A lift cylinder stands on a small shelf that projects forward from a cross tie at the foot of a mast. Two equal supports under the shelf carry it. Datum: x rearward from the load axle, y from the middle, z from the floor, mast upright, in mm.

- Tie: front face x = 123, from z = 95 to 205.
- Shelf: underside z = 185, reaching forward to x = 28, 104 wide.
- The cylinder's axis is at x = 72, y = 0. At relief pressure it pushes down with 48 kN, shared by the two supports.
- A screw head 18 across, under the shelf on that axis, needs a key from below.
- A sensor on the chassis stands close under the mast's foot, which swings over it. Below z = 135, stay behind x = 75.
- 400 a year, welded and painted with the mast.

Each support takes 24 kN at 51 mm in front of the tie. I make it a triangular plate standing on edge, 15 mm S355, laser-cut and welded to both the shelf and the tie.

Both legs are 80 mm long. Taken without any help from the shelf, the root sees 24,000 × 51 / (15 × 80² / 6) = 77 MPa, which is comfortable beside a weld. The lower end stops at z = 105, 10 mm above the tie's edge, so there is room for the bead.

The long side runs at 45°. It removes the corner that would swing over the sensor: at z = 135 the plate begins at x = 78. The two tips are cut square, 15 mm wide, since a sharp point would burn away in welding.

The pair stands with inner faces at y = ±30, which leaves 21 mm on each side of the screw head for the key.

The model, in build123d:

```python
"""Gusset, drawn lying flat: x is the brief's x, y is the brief's height z, and the thickness runs along z."""

from functools import cache
from build123d import *

RAIL_DEEP = 110
INNER_X = 88
INNER_BACK = INNER_X + RAIL_DEEP / 2
TIE_T = 20
LOWER_TIE_Z = (95, 205)
LIFT_FOOT_T = 20
GUSSET_T = 15


def outline(*corners, mode=Mode.ADD):
    """A polygon in the open sketch; a corner (x, y, r) is rounded."""
    face = Face(Wire.make_polygon([c[:2] for c in corners]))
    for x, y, r in (c for c in corners if len(c) == 3):
        face = face.fillet_2d(r, [face.vertices().sort_by_distance((x, y, 0))[0]])
    add(face, mode=mode)


@cache
def make_gusset():
    back, top = INNER_BACK - TIE_T, LOWER_TIE_Z[1] - LIFT_FOOT_T
    with BuildPart() as gusset:
        with BuildSketch():
            outline((back, top), (back - 80, top), (back - 80, top - 15), (back - 15, top - 80), (back, top - 80))
        extrude(amount=GUSSET_T)
    return gusset.part


result = make_gusset()
```
